Innermost of three concentric shafts in a robot's forearm, rear length; 150 a year. It takes a gear's torque forward: 35 Nm peak, up to 2280 rpm, in grease.

Zero is the gear's front face, forward is plus.

- Gear with hub: 17 mm bore, 5 mm keyway, −33 to 0.
- Ball bearing 6203: −45 to −33, to be held on the shaft.
- End cap: −51.
- Needle bearings without inner rings, for a 20 mm shaft: 10 to 26 and 891 to 907.
- Needle thrust bearings, 20 mm bore: 0 to 4 and 913 to 917. The gear backs the first; the shaft must back the second.
- Splined sleeve, module 1, 18 teeth, for a 20 mm shaft: from 931 on.
- The next shaft length starts at 953.

Whirling matters more than strength here. The needle bearings' middles are 881 mm apart, and a plain 20 mm bar on such supports whirls at about 3140 rpm, against 2280 in use.

The needles run on the shaft itself, so it has to be hard. I turn it from bright 16MnCr5 bar, case harden and straighten it, and grind it from end to end.

The tail steps down to 17 mm at zero. Gear and bearing slide on from behind against that shoulder, and a circlip at −45 holds them. A 25 mm keyseat drives the gear. A second circlip backs the front thrust bearing. Its groove starts 0.05 mm ahead of the bearing and is 0.1 mm wider than the circlip, so the play is 0.15 mm with the gear against its shoulder. The tail's circlip is 1 mm thick in a 1.3 mm groove, so gear and bearing can back off by 0.3 mm, and the whole play of the two thrust bearings is 0.45 mm.

The spline is hobbed over the last 18 mm, up to 949, 4 mm short of the next length. The hob runs out into a groove of 15.3 mm, the thinnest round section. There 35 Nm gives 50 MPa.

CAD program (build123d, mm):

```python
"""Twist shaft rear. It lies along z, forward is plus, and the gear's front face, the brief's zero, is at z = -173."""

import math
from build123d import *

FOREARM_LENGTH = 1600  # elbow to the wrist centre, along the forearm
BACKLASH = 0.12  # comes off each spur tooth
SPLINE_MODULE = 1
SHAFT_CLIP = {17: (1, 16.2, 2.3), 18: (1.2, 17, 2.4), 20: (1.2, 19, 2.6), 30: (1.5, 28.6, 3.5), 35: (1.5, 33, 3.9), 40: (1.75, 37.5, 4.4), 55: (2, 52, 5.4), 60: (2, 57, 5.8)}  # DIN 471: thickness, groove, width
BORE_CLIP = {62: (2, 65, 5.5), 90: (3, 93.5, 7.6), 95: (3, 98.5, 8.1)}  # DIN 472
CLIP_SLOT = {1: 1.3, 1.2: 1.3, 1.5: 1.6, 1.75: 2, 2: 2.15, 3: 3.15}
KEY = {17: (5, 5, 3, 2.3), 18: (6, 6, 3.5, 2.8), 22: (6, 6, 3.5, 2.8), 30: (8, 7, 4, 3.3), 35: (10, 8, 5, 3.3), 40: (12, 8, 5, 3.3)}  # DIN 6885: width, height, depth in shaft and hub
BEARING = {"6203": (17, 40, 12), "6206": (30, 62, 16), "6008": (40, 68, 15), "6011": (55, 90, 18), "6012": (60, 95, 18), "16016": (80, 125, 14), "61840": (200, 250, 24), "30209": (45, 85, 20.75), "30216": (80, 140, 28.25), "HK2016": (20, 26, 16), "HK4020": (40, 47, 20)}
THRUST = (20, 35, 4)  # needle roller cage AXK2035 between two washers AS2035
WHEEL_X = {4: -114, 5: -143, 6: -173}  # front face of each axis' wheel
TAIL_BEARING_X = -206
SHAFT = {4: (64, 46, 60), 5: (40, 25, 40), 6: (20, 0, 20)}  # outside, bore, and seats and splines of the three concentric shafts
COUPLING_X = 778
SHAFT_GAP, SPLINE_L = {4: 136, 5: 76, 6: 4}, {4: 25, 5: 25, 6: 18}
SHAFT_ENDS = {4: (-140, 1290), 5: (-169, 1553), 6: (-221, 1584)}
SHAFT_JOINTS = {axis: (COUPLING_X - gap / 2, COUPLING_X + gap / 2) for axis, gap in SHAFT_GAP.items()}
TAIL_D = 17
HOB_RUN_OUT = 10
BIG_MITRE = dict(module=3, teeth=30, width=18, bore=40, hub=56, front=52, back=78, recess=54, key=25)
SMALL_MITRE = dict(module=2.5, teeth=20, width=12, bore=18, hub=36, front=20, back=42, recess=28, key=20)
COUNTER_Y = 121
J6_GEAR_X = (116, 132)
WAYS = {"+x": ((1, 0, 0), (0, 1, 0)), "-x": ((-1, 0, 0), (0, -1, 0)), "+y": ((0, 1, 0), (1, 0, 0)), "-y": ((0, -1, 0), (1, 0, 0)), "+z": ((0, 0, 1), (1, 0, 0)), "-z": ((0, 0, -1), (1, 0, 0))}
HERE = Location()


def on(way, x=0, y=0, z=0):
    """A place on a face that looks that way."""
    normal, first = WAYS[way]
    return Plane((x, y, z), first, normal).location


def polar(radius, angle):
    return radius * math.cos(math.radians(angle)), radius * math.sin(math.radians(angle))


def outline(points, at=HERE):
    """A face through points (u, v) or (u, v, corner radius), lying on at and looking along its z."""
    spots, runs = [Vector(p[0], p[1]) for p in points], []
    for k, here in enumerate(spots):
        a, b = (spots[k - 1] - here).normalized(), (spots[(k + 1) % len(spots)] - here).normalized()
        radius, half = (points[k] + (0,))[2], math.radians(a.get_angle(b)) / 2
        back = radius / math.tan(half)
        runs.append((here + a * back, here + (a + b).normalized() * radius * (1 / math.sin(half) - 1), here + b * back) if radius else (here,))
    edges = []
    for run, following in zip(runs, runs[1:] + runs[:1]):
        edges += [Edge.make_three_point_arc(*run)] if len(run) == 3 else []
        edges.append(Edge.make_line(run[-1], following[0]))
    face = Face(Wire(edges))
    return (face if face.normal_at().Z > 0 else Face(Wire([e.reversed() for e in edges[::-1]]))).moved(at)


def oblong(u0, u1, v0, v1, radius=0):
    return [(u0, v0, radius), (u1, v0, radius), (u1, v1, radius), (u0, v1, radius)]


def centred(width, height, radius=0):
    return oblong(-width / 2, width / 2, -height / 2, height / 2, radius)


def spun(section, at=HERE, mode=Mode.ADD):
    """Revolves a half section of points (diameter, height) or (diameter, height, corner radius) about the z axis of at."""
    revolve(outline([(p[0] / 2, *p[1:]) for p in section], at * Rot(90, 0, 0)), Axis(at), mode=mode)


def chamfered(section):
    """Replaces each point (diameter, height, chamfer) by the two ends of its chamfer."""
    points = []
    for k, (d, z, *size) in enumerate(section):
        for other in (section[k - 1], section[(k + 1) % len(section)]) if size else ():
            step = size[0] / math.hypot((other[0] - d) / 2, other[1] - z)
            points.append((d + (other[0] - d) * step, z + (other[1] - z) * step))
        points += [] if size else [(d, z)]
    return points


FEATURES = []  # each machined feature as it is modelled


def noted(kind, **sizes):
    FEATURES.append(dict(kind=kind, **sizes))


def cut_at(places, section):
    """Takes a round tool's half section out at each place."""
    tool = Solid.revolve(outline([(d / 2, z) for d, z in section], Rot(90, 0, 0)), 360, Axis.Z)
    add([tool.moved(place) for place in places], mode=Mode.SUBTRACT)


def turned(section):
    """A piece turned about z from bar: points (diameter, height) or (diameter, height, chamfer)."""
    noted("turned", section=chamfered(section))
    spun(chamfered(section))


def grooved(at, d, root, low, high):
    """A groove in the round face d, down (or out) to root, between two heights on at."""
    noted("groove", at=at, d=d, root=root, low=low, high=high)
    past = d + (2 if d > root else -2)
    cut_at([at], [(root, low), (past, low), (past, high), (root, high)])


def clip_groove(at, d, shoulder, way, inside=False):
    """The groove of a circlip that stands on the height shoulder and is thick toward way."""
    thick, root, _ = (BORE_CLIP if inside else SHAFT_CLIP)[d]
    grooved(at, d, root, *sorted((shoulder, shoulder + way * CLIP_SLOT[thick])))


def key_at(d, middle):
    """The floor of a keyseat on the +x side of a shaft along z."""
    return on("+x", d / 2 - KEY[d][2], 0, middle) * Rot(0, 0, 90)


def keyseat(d, middle, length):
    """A closed keyway in a shaft."""
    (width, _, depth, _), at = KEY[d], key_at(d, middle)
    noted("keyseat", at=at, width=width, length=length, depth=depth)
    extrude(outline(centred(length, width, width / 2 - 0.001), at), amount=depth + 1, mode=Mode.SUBTRACT)


def flank(module, teeth, backlash):
    """Three points (radius, angle from the middle of the gap) on an involute flank of 20 degrees, from near the root to past the tip."""
    pitch, base = module * teeth / 2, module * teeth / 2 * math.cos(math.radians(20))
    involute = lambda r: math.tan(a := math.acos(min(base / r, 1))) - a
    return [(r, math.degrees((math.pi * module / 4 + backlash / 2) / pitch + involute(r) - involute(pitch))) for r in (pitch - 0.92 * module, pitch, pitch + 1.1 * module)]


def gap_wire(spot, module, teeth, backlash):
    """The outline of one tooth gap; spot(radius, angle) says where a point lies."""
    low, middle, high = flank(module, teeth, backlash)
    root, shift = module * teeth / 2 - 1.25 * module, math.degrees(0.66 / teeth)
    floor, bend = (root, low[1] - shift), (root + 0.1 * module, low[1] - 0.33 * shift)
    edges = [Edge.make_three_point_arc(*[spot(r, side * a) for r, a in run]) for side in (1, -1) for run in ((floor, bend, low), (low, middle, high))]
    return Wire([*edges, Edge.make_line(spot(*floor), spot(root, -floor[1])), Edge.make_three_point_arc(*[spot(high[0], side * high[1]) for side in (1, 0, -1)])])


def hobbed(module, teeth, low, high):
    """Spur teeth on a blank along z, with a tooth toward +x."""
    noted("teeth", module=module, teeth=teeth, low=low, high=high)
    gap = Solid.extrude(Face(gap_wire(lambda r, a: Vector(*polar(r, a), low), module, teeth, BACKLASH)), Vector(0, 0, high - low))
    add([gap.moved(Rot(0, 0, (k + 0.5) * 360 / teeth)) for k in range(teeth)], mode=Mode.SUBTRACT)


def splined(d, end, inner):
    """An involute spline on the shaft d, from its end to the height inner; the hob runs out into a groove beyond."""
    hobbed(SPLINE_MODULE, d // SPLINE_MODULE - 2, *sorted((end, inner)))
    grooved(HERE, d, d - 4.7 * SPLINE_MODULE, *sorted((inner, inner + math.copysign(HOB_RUN_OUT, inner - end))))


MITRE_KEY = {name: (gear["front"] + gear["back"]) / 2 for name, gear in (("big", BIG_MITRE), ("small", SMALL_MITRE))}
KEYS = {
    "bend front": (SHAFT[5][2], FOREARM_LENGTH - MITRE_KEY["big"], BIG_MITRE["key"]),
    "bend input": (BIG_MITRE["bore"], MITRE_KEY["big"], BIG_MITRE["key"]),
    "twist rear": (TAIL_D, (TAIL_BEARING_X + WHEEL_X[6]) / 2, 25),
    "twist front": (SMALL_MITRE["bore"], FOREARM_LENGTH - MITRE_KEY["small"], SMALL_MITRE["key"]),
    "mitre": (SMALL_MITRE["bore"], MITRE_KEY["small"], SMALL_MITRE["key"]),
    "outer mitre": (SMALL_MITRE["bore"], COUNTER_Y - MITRE_KEY["small"], SMALL_MITRE["key"]),
    "counter": (BEARING["6206"][0], J6_GEAR_X[0] - 2, 25),
}
THRUST_PLAY = 0.05  # from the front thrust bearing to the groove of its circlip

d, rear, front = SHAFT[6][0], SHAFT_ENDS[6][0], SHAFT_JOINTS[6][0]
with BuildPart() as shaft:
    turned([(0, rear), (TAIL_D, rear, 0.5), (TAIL_D, WHEEL_X[6]), (d, WHEEL_X[6], 0.3), (d, front, 0.8), (0, front)])
    clip_groove(HERE, TAIL_D, TAIL_BEARING_X - BEARING["6203"][2], -1)
    clip_groove(HERE, d, SHAFT_JOINTS[5][0] + THRUST[2] + THRUST_PLAY, 1)
    keyseat(*KEYS["twist rear"])
    splined(d, front, front - SPLINE_L[6])

result = shaft.part
```
